A press ram, 25 mm square with ground sides, needs a replaceable rubbing surface on its front and on one side. We want the same piece in both places: 6,000 a year.

In each place the piece lies loose in a pocket of an iron casting, with 4.5 mm between the ram and the pocket's floor. The front pocket is 57 high and 19 wide with corners of 4.5 mm radius; the side one is 62 high at the ram and 19 deep, and its ends close in toward the floor with a radius of 4.5 mm. Two M8 screws press on its back, 34 mm apart in front and 42 mm apart at the side, centred on its height; the side ones stand 13 mm in from the pocket's open front. The front one carries up to 4.3 kN, mostly on its lower half, while the ram slides past by hand, greased. The screws must not dent through it or bend it noticeably.

A flat piece at 6,000 a year is one press stroke from strip. C45 stands up to the screw tips better than mild steel and still blanks cleanly.

At 56 x 18 it drops into the smaller pocket with 0.5 mm of play all round. It fits the other as well, where the round ends still leave 57.1 mm of height at its back. Both screw spacings fall on it: at 42 mm the screws are still 7 mm from the ends, and at least 5 mm from the inner edge. With all the load on the lower half, the rubbing pressure in front is 4.3 kN / (28 x 18) = 8.5 MPa, which is low for greased steel at hand speed.

Stock 4 mm strip leaves 0.5 mm behind it, so the screws and not the pocket's floor set its place. The corners are rounded 4 to clear the milled corners of the pocket. Tumbling takes off the blanking burr, which would otherwise score the ram, and the piece is symmetrical, so it can be turned over when one face is worn.

The model, in CadQuery:

```python
"""Wear plate."""

import cadquery as cq

WEAR_L, WEAR_W, WEAR_T, WEAR_R = 56, 18, 4, 4

result = (
    cq.Workplane("XY")
    .rect(WEAR_W, WEAR_L)
    .extrude(WEAR_T)
    .edges("|Z")
    .fillet(WEAR_R)
)
```
